A wall-hung kitchen cabinet has a long front rail at its top and another at its bottom, 600 a year in all, and one design should serve both. It runs 1,920 mm between two corner joints whose tenons suit a 40 mm square bar with an 18 mm rounded outer corner and a 37.6 mm bore, each locked by a 4 mm rivet in the outward face, 20 mm from the rail's end and 12.5 mm from its rear face. The rear face holds the edge of a 1.2 mm floor or ceiling panel, which reaches 5 mm in, lies with its outer side 15 mm from the rail's face toward the opening and brings up to 150 N, while the face toward the opening takes two uprights centred 540 mm either side of the middle (3.2 mm rivets at 544.8 mm, 22.5 and 32.5 mm from the rear face) and a trim strip (rivets at 0 and 480 mm either side, 24 mm from the rear face). Each upright is riveted to a partition, which ties it to the cabinet's rear frame on the wall.

Since the uprights divide the rail, its longest free length is 1,040 mm. With all 150 N spread there, and about 42,000 mm⁴ for a 40 mm bar with 1.2 mm walls, it sags 5 × 150 × 1,040³ / (384 × 69,000 × 42,000) = 0.8 mm. A heavier wall would gain nothing useful and would no longer fit the tenons.

The bar is extruded in 6063-T6, sawn, drilled in a jig and anodised 15 µm. A flared slot in the rear face, 1.6 mm wide and 5.5 mm deep, takes the panel. The face toward the opening has none, so no groove collects crumbs.

Every hole is placed symmetrically about the middle. Turned over, the same piece therefore serves at top and bottom. The tenon rivets go into the outward face, where a rivet tool has free room.

The model, in FreeCAD:

```python
"""Cabinet front rail."""

import FreeCAD as App
import Part
from FreeCAD import Vector

WIDTH = 2000
BAY_MULLION_X = 540
BAR, NOSE = 40, 18
WALL = 1.2
SLOT = 1.6
SLOT_DEPTH = 5.5
FLARE = 0.8
TUBE_WIDTH = 40
TUBE_DEPTH = 25
BAY_LIP_SETBACK = 2
BAY_LIP_HOLES = (-480, 0, 480)
RIVET_HOLE = 3.3
LARGE_RIVET_HOLE = 4.2
CLEAT_HOLE = 14
CLEAT_PITCH = 10
LOCK_HOLE = 20  # from a bar's end to the rivet through its cleat or tenon
FITTING = 3  # depth of the drilled holes, enough to pass the one wall
SPAN = WIDTH - 2 * BAR
PANEL_SEAT = BAR - TUBE_DEPTH  # from a bar's inner corner to the panel's outer face
SLOT_Z = PANEL_SEAT - SLOT / 2  # in the face y = 0
FACE_MID = BAR - TUBE_DEPTH / 2
CLEAT_SEAT = WALL + CLEAT_HOLE  # from a tube's riveted side to the rivets in its cleat's base
MULLION_SEAT = BAY_MULLION_X + TUBE_WIDTH / 2 - CLEAT_SEAT


def nosed_bar(inset=0):
    side = BAR - 2 * inset
    bar = Part.makeBox(SPAN, side, side, Vector(-SPAN / 2, inset, inset))
    far = BAR - inset - 0.01
    nose = [e for e in bar.Edges if e.BoundBox.YMin > far and e.BoundBox.ZMin > far]
    return bar.makeFillet(NOSE - inset, nose)


# Hollow bar with a flared slot for the panel that it holds
slot_wall = Part.makeBox(
    SPAN,
    SLOT_DEPTH + WALL,
    SLOT + 2 * WALL,
    Vector(-SPAN / 2, 0, SLOT_Z - SLOT / 2 - WALL),
)
slot_points = [
    Vector(-SPAN / 2, y, SLOT_Z + z)
    for y, z in [
        (0, -SLOT / 2 - FLARE),
        (FLARE, -SLOT / 2),
        (SLOT_DEPTH, -SLOT / 2),
        (SLOT_DEPTH, SLOT / 2),
        (FLARE, SLOT / 2),
        (0, SLOT / 2 + FLARE),
    ]
]
slot = Part.Face(Part.makePolygon(slot_points + slot_points[:1])).extrude(Vector(SPAN, 0, 0))
rail = nosed_bar().cut(nosed_bar(WALL)).fuse(slot_wall).removeSplitter().cut(slot)

# A hole in the outer face at each end, for the rivet that locks a tenon
holes = [
    Part.makeCylinder(LARGE_RIVET_HOLE / 2, FITTING, Vector(x, BAR - FACE_MID, BAR - FITTING))
    for x in (-SPAN / 2 + LOCK_HOLE, SPAN / 2 - LOCK_HOLE)
]

# Pairs of holes in the inner face, for the cleats of mullions
holes += [
    Part.makeCylinder(RIVET_HOLE / 2, FITTING, Vector(x, y, 0))
    for x in (-MULLION_SEAT, MULLION_SEAT)
    for y in (FACE_MID - CLEAT_PITCH / 2, FACE_MID + CLEAT_PITCH / 2)
]

# Holes for the bay lip
holes += [
    Part.makeCylinder(RIVET_HOLE / 2, FITTING, Vector(x, BAR - BAY_LIP_SETBACK - CLEAT_HOLE, 0))
    for x in BAY_LIP_HOLES
]

result = rail.cut(holes).removeSplitter()
Part.show(result)
```
